In a robot's forearm two 200 W motors each drive a toothed belt of fixed length. This part holds one motor and lets a fitter tension its belt.
- Motor: 60 mm square flange, 50 mm pilot 3 mm high, four M4 clearance holes on a 70 mm circle; its screws come from the motor's side, and their tips may reach 5 mm past the flange.
- Forearm: a flat seat with four M4 threads at 24 mm along the belt and 84 mm across it. The recess is 78 x 97 mm with 14 mm corners, round an opening 73 mm high that the motor hangs in.
- Adjustment: 7 mm either way along the belt.
- The pulley starts 12 mm above the seat.
- Belt pull: 34 N at rated torque, about 100 N at peak.
- 800 a year.

Everything here lies in one plane, so a laser-cut plate does the job, with four threads added. It is 5 mm S235, zinc plated. That thickness gives the motor's M4 screws 5 mm of thread, and their tips end flush.

The plate measures 64 x 96 mm. In the 97 mm recess it has 0.5 mm each side, which keeps it straight while it slides, and along the belt it has the full 7 mm either way. Its 14 mm corners match the recess.

Four slots, 4.5 mm wide, sit over the forearm's threads and allow the same 7 mm. The fitter slides the motor in, hangs the belt, pulls the plate back and tightens four screws on washers.

The central hole is 50.3 mm. The belt's tension sets the motor's position, so a close fit on the pilot would gain nothing.

CAD program (build123d, mm):

```python
"""Wrist motor plate."""

import math
from collections import namedtuple
from build123d import *

STOCK = 2.5  # machining stock on the castings
PITCH = {3: 0.5, 4: 0.7, 5: 0.8, 6: 1, 8: 1.25, 10: 1.5, 12: 1.75}
CLEAR = {3: 3.4, 4: 4.5, 5: 5.5, 6: 6.6, 8: 9, 10: 11, 12: 13.5, 16: 18}
DRILL_POINT = 140
Servo = namedtuple("Servo", "frame flange pilot pilot_h pcd screw shaft collar shoulder length key end_screw")
SMALL = Servo(60, 7, 50, 3, 70, 4, 14, 17, 12, 30, (5, 12), 4)
MOTOR_PLATE, MOTOR_PLATE_CORNER, MOTOR_PLATE_SCREWS, BELT_TAKE_UP = (64, 96, 5), 14, (24, 84), 7


def at_z(z, way=1, x=0, y=0):
    return Plane((x, y, z), (1, 0, 0), (0, 0, way)).location


def polar(r, angle):
    return r * math.cos(math.radians(angle)), r * math.sin(math.radians(angle))


def circle_of(frame, pcd, count):
    """A bolt circle that straddles the frame's x axis."""
    return [frame * Pos(*polar(pcd / 2, (k + 0.5) * 360 / count)) for k in range(count)]


def corners_of(frame, w, h):
    return [frame * Pos(i * w / 2, j * h / 2) for i, j in ((1, 1), (-1, 1), (-1, -1), (1, -1))]


HERE = Location()
Holes = namedtuple("Holes", "places d depth kind pitch", defaults=("drilled", 0))
Recess = namedtuple("Recess", "places w h corner height lead", defaults=(2 * STOCK, 0))
Rebate = namedtuple("Rebate", "places w h corner height width")


def tapped(places, d, depth, pitch=None):
    return Holes(places, d, depth, "tapped", pitch or PITCH[d])


def drilled_size(holes):
    """The drill's diameter and the depth of its point."""
    d = {"tapped": round(holes.d - holes.pitch, 1), "reamed": holes.d - 0.2}.get(holes.kind, holes.d)
    run_out = {"tapped": 2 * holes.pitch, "reamed": 1}.get(holes.kind, 0)
    return d, holes.depth + run_out + d / 2 / math.tan(math.radians(DRILL_POINT / 2))


def outline(points, plane=Plane.XZ):
    """A closed outline through points; a third number rounds that corner."""
    with BuildSketch(plane, mode=Mode.PRIVATE) as sketch:
        with BuildLine():
            Polyline(*[p[:2] for p in points], close=True)
        make_face()
        for x, y, radius in [p for p in points if len(p) == 3]:
            fillet(sketch.vertices().sort_by_distance((x, y, 0))[0], radius)
    return sketch.sketch


def revolved(points, frame=HERE, mode=Mode.ADD):
    """Revolves the section (r, z) about the frame's z axis."""
    revolve(outline(points).moved(frame), Axis(frame), mode=mode)


def round_bar(d, z0, z1, frame=HERE, mode=Mode.ADD):
    with Locations(frame * Pos(0, 0, (z0 + z1) / 2)):
        Cylinder(d / 2, abs(z1 - z0), mode=mode)


def rounded_block(frame, w, h, corner, height, edge=0, draft=0, mode=Mode.ADD):
    """A block that stands on the frame, with round corners and a rounded top edge."""
    with BuildPart(mode=Mode.PRIVATE) as block:
        with BuildSketch():
            if corner == w / 2:
                Circle(corner)
            elif corner == h / 2:
                SlotOverall(w, h)
            else:
                RectangleRounded(w, h, corner)
        extrude(amount=height, taper=draft)
        if edge:
            fillet(block.edges().group_by(Axis.Z)[-1], edge)
    add(block.part.moved(frame), mode=mode)


def cutter(feature):
    """The metal that one machined feature takes away."""
    with BuildPart(mode=Mode.PRIVATE) as cut:
        if isinstance(feature, Rebate):
            w, h, corner, height, width = feature[1:]
            rounded_block(HERE, w + 2 * width, h + 2 * width, corner + width, height + STOCK)
            rounded_block(HERE, w, h, corner, height + STOCK, mode=Mode.SUBTRACT)
        elif isinstance(feature, Recess) and feature.w > 2 * feature.corner:
            rounded_block(HERE, *feature[1:5])
        elif isinstance(feature, Recess):
            r, top, lead = feature.corner, feature.height, feature.lead
            revolved([(0, 0), (r, 0), *([(r, top - lead)] if lead else []), (r + lead, top), (0, top)])
        elif feature.kind == "flat":
            round_bar(feature.d, -feature.depth, 1)
        elif feature.kind == "sunk":
            revolved([(0, 1), (feature.d / 2 + 1, 1), (0, -feature.d / 2)])
        else:
            (d, tip), r = drilled_size(feature), feature.d / 2
            pilot = [(d / 2, -feature.depth), (d / 2, d / 2 / math.tan(math.radians(DRILL_POINT / 2)) - tip)] if d < feature.d else []
            revolved([(0, 1), (r, 1), (r, -feature.depth), *pilot, (0, -tip)])
    return cut.part


def machine(features):
    """Cuts the listed features into the part that is being built, one after the other."""
    for feature in features.values():
        tool = cutter(feature)
        with Locations(*feature.places):
            add(tool, mode=Mode.SUBTRACT)


MOTOR_PLATE_FEATURES = {"motor screws": tapped(circle_of(at_z(MOTOR_PLATE[2]), SMALL.pcd, 4), 4, MOTOR_PLATE[2] + 2)}
TONGUE_W = 32


def motor_plate_blank(tongue=0):
    with BuildSketch() as blank:
        RectangleRounded(*MOTOR_PLATE[:2], MOTOR_PLATE_CORNER)
        if tongue:
            SlotCenterPoint((tongue / 2, 0), (tongue, 0), TONGUE_W)
        Circle(SMALL.pilot / 2 + 0.15, mode=Mode.SUBTRACT)
        with Locations(*corners_of(HERE, *MOTOR_PLATE_SCREWS)):  # slots that tension the belt
            SlotCenterToCenter(2 * BELT_TAKE_UP, CLEAR[4], mode=Mode.SUBTRACT)
    return blank.sketch


blank = motor_plate_blank()
thickness = MOTOR_PLATE[2]
features = MOTOR_PLATE_FEATURES

with BuildPart() as piece:
    extrude(blank, thickness, dir=(0, 0, 1))
    machine(features or {})

result = piece.part
```
